Cables of 5 to 7 mm run up the back of a lift's mast post in plastic comb clamps. Each clamp needs something to screw to, because the other side of the post's wall is a roller track and the wall must not be drilled.

- Clamp: 46 × 20 mm and 10 mm high, open at the bottom, so that it presses the cables onto whatever it sits on.
- One screw M5 × 16 through its middle.
- The post's back is flat and 87 mm wide.
- Load: the cables' weight and a tug by hand.
- Damp and dust. 200 a year.

A small welded block gives the screw its thread and leaves the post whole. It is as large as the clamp, 46 × 20 mm, so the cables are pressed onto flat steel over the clamp's full length.

The screw sets the thickness. Of its 16 mm, 10 are in the clamp, so 6 mm reach into the pad. With 8 mm of plate, 2 mm remain before the screw would touch the post, and the thread holds over 1.2 diameters. In 6 mm plate its tip would just reach the post.

The pad is laser-cut from S235, with R3 corners, and has one M5 thread in its middle. The cables run past inside these corners and cross the two long edges, which the model leaves sharp: on the clamp's side they must be rounded by about 0.5 mm before the pad is welded on. It is welded to the post and painted with the mast.

The model, in FreeCAD:

```python
"""Holder pad."""

import FreeCAD as App
import Part
from FreeCAD import Vector

MEDIUM = 8
HOLDER_W = 46
HOLDER_L = 20


def flat_bar(length, width, thickness, corner=0, holes=()):
    """A rectangular plate with holes (x, y, diameter)."""
    bottom = -thickness / 2
    part = Part.makeBox(length, width, thickness, Vector(-length / 2, -width / 2, bottom))
    if corner:
        # the upright edges are the ones centred at mid-thickness
        uprights = [e for e in part.Edges if abs(e.CenterOfMass.z) < 1e-6]
        part = part.makeFillet(corner, uprights)
    for x, y, d in holes:
        part = part.cut(Part.makeCylinder(d / 2, thickness, Vector(x, y, bottom)))
    return part


def make_holder_pad():
    return flat_bar(HOLDER_W, HOLDER_L, MEDIUM, 3, [(0, 0, 5)])


result = make_holder_pad()
Part.show(result)
```
